The head of a soft toy dart, which strikes people and walls at up to 0.2 J. Children may put it in their mouths.

Datum: front end of the foam body; distances run forward from it.

- Body: foam tube, 10 mm outside, 4 mm bore, 44 mm long, open at the back. The head may be glued in.
- Room ahead of the foam in the launcher: 7.3 mm, but only 6.1 mm at the ramp that pushes proud darts home.
- Launch: the dart passes through an 8 mm gap between two wheels whose rims run at 15.7 m/s, then through a bore of 12.4 mm at its narrowest.
- It must not stick to skin or eyes by suction.
- If swallowed, it must not close the throat to air.
- No hard or sharp edge.
- 2.1 million a year.

Suction is answered by a vent. A hole of 3 mm, a little wider at the back, runs through the head and its stem into the foam's bore, so air passes the whole dart.

Choking sets the vent's size. Vented pen caps, which carry the same danger, need 6.8 mm². A hole of 1.8 mm would do against suction, but opens only 2.5 mm²; at 3 mm, its narrowest, the vent opens 7.1 mm².

With a wall of 0.8 mm round that hole, the stem no longer fits a 4 mm bore. The foam's designer is asked to widen the bore to 5 mm, and the stem is drawn for that. The foam's wall falls from 3 to 2.5 mm, so the wheels grip it more softly: the launch must be tried with the wider bore.

The head is 6 mm long and 10 mm across, level with the foam. It is a hollow cup with a rim 0.8 mm thick, on a waist of 7.2 mm. The overhanging rim can fold back on impact, and the whole head can squeeze through the 8 mm gap, which a hard tip could not.

Behind the waist a 9.8 mm collar covers the foam's end and spreads the blow over it. A stem 4 mm long and just under 5 mm thick goes into the bore with room for glue.

TPE is soft, and unlike silicone it can be injection moulded in short cycles, which matters at 2.1 million pieces. Two slides form the waist.

The model, in FreeCAD:

```python
"""Dart tip. A soft, hollow head on a collar; its stem is glued into the foam. Its vent runs on through the foam's bore, so that it neither sucks fast nor seals a throat.
Z = 0 is the front end of the foam and Z runs backward: the head lies at -Z, the stem at +Z."""

import FreeCAD as App
import Part
from FreeCAD import Vector

DART_D = 10
TIP_L = 6
DART_BORE = 5      # asked of the foam's designer, to make room for the vent
VENT_D = 3         # at its narrowest; a throat needs 6.8 mm2 of air

r = DART_D / 2
points = [
    (VENT_D / 2, 2.1 - TIP_L),
    (1.6, 2 - TIP_L),
    (r - 0.8, -TIP_L),
    (r, -TIP_L),
    (r, 0.8 - TIP_L),
    (3.6, -3),
    (3.6, -2.4),
    (r - 0.1, -1.2),
    (r - 0.1, 0),
    (DART_BORE / 2 - 0.03, 0),
    (DART_BORE / 2 - 0.08, 4),
    (VENT_D / 2 + 0.1, 4),
]
profile = Part.makePolygon([Vector(x, 0, z) for x, z in points + points[:1]])
tip = Part.Face(profile).revolve(Vector(0, 0, 0), Vector(0, 0, 1), 360)

result = tip
Part.show(result)
```
